- Holds the upper end of a slanting ornamental strut on a toy robot's studded chest.
- Datum: the chest surface, at the axis of one stud.
- Stud: 4.84 mm across, 1.7 mm high.
- Strut: a round 3.2 mm bar, parallel to the surface, with its axis 6.2 mm above it. It ends 2.1 mm past the stud's axis.
- The strut lies at 22° to the stud grid, so the piece must sit at any angle.
- The piece is slid onto the bar's end, then pressed on the stud with the strut.
- Only handling loads; the child may take it apart again.
- Should match the other bright metal-look trim.
- Quantity: 60,000 a year.

The piece needs a grip on a stud below and a grip on a bar above, at any angle between the two. A round base of 7.8 mm with a round 4.8 mm socket can be set at 22° as easily as square. The socket is 2.0 mm deep, which leaves 0.3 mm over the stud.

Two jaws stand on a 4 mm neck, with a 3.16 mm bore centred at 6.2 mm. That is 0.04 mm tight on the bar. The jaws are 1.4 mm thick and 5 mm long. A 2.2 mm gap at the top lets them spring, yet is too narrow for the bar to fall out.

It is moulded in ABS and metallised. The lacquers under and over the metal are together about 0.02 mm thick. In the bore and the socket they would take 0.04 mm off the diameter and double the grip, so both must be plugged while the piece is coated. The mould parts along the clip's axis, and a slide forms the stud socket.

CAD program (FreeCAD, mm):

```python
"""Clip tile silver."""

import math

import FreeCAD as App
import Part
from FreeCAD import Vector

BEAM = 7.8  # diameter of the round base
HALF = BEAM / 2
STUD_HOLE = 4.8
BAR_HOLE = 3.16
SOCKET = 2.0
TILE_CLIP_RISE = 6.2


def clip_jaws(rise):
    """Two jaws round a bar that lies along Y."""
    radius = 3
    bar = BAR_HOLE / 2
    foot = 4 / 2
    gap = 2.2 / 2
    y = -2.5

    bottom = rise - 2.4 - 2.4 / 2
    neck = rise - math.sqrt(radius**2 - foot**2)
    tip = rise + math.sqrt(radius**2 - gap**2)
    mouth = rise + math.sqrt(bar**2 - gap**2)

    p1 = Vector(-foot, y, bottom)
    p2 = Vector(foot, y, bottom)
    p3 = Vector(foot, y, neck)
    p4 = Vector(gap, y, tip)
    p5 = Vector(gap, y, mouth)
    p6 = Vector(-gap, y, mouth)
    p7 = Vector(-gap, y, tip)
    p8 = Vector(-foot, y, neck)

    profile = Part.Wire([
        Part.LineSegment(p1, p2).toShape(),
        Part.LineSegment(p2, p3).toShape(),
        Part.Arc(p3, Vector(radius, y, rise), p4).toShape(),
        Part.LineSegment(p4, p5).toShape(),
        Part.Arc(p5, Vector(0, y, rise - bar), p6).toShape(),
        Part.LineSegment(p6, p7).toShape(),
        Part.Arc(p7, Vector(-radius, y, rise), p8).toShape(),
        Part.LineSegment(p8, p1).toShape(),
    ])
    return Part.Face(profile).extrude(Vector(0, 2 * 2.5, 0))


base = Part.makeCylinder(HALF, 2.6)
roof = Part.makeCone(HALF, 0, 1.0, Vector(0, 0, 2.6))
part = base.fuse(roof).removeSplitter()
part = part.fuse(clip_jaws(TILE_CLIP_RISE))
part = part.cut(Part.makeCylinder(STUD_HOLE / 2, SOCKET))

result = part.removeSplitter()
Part.show(result)
```
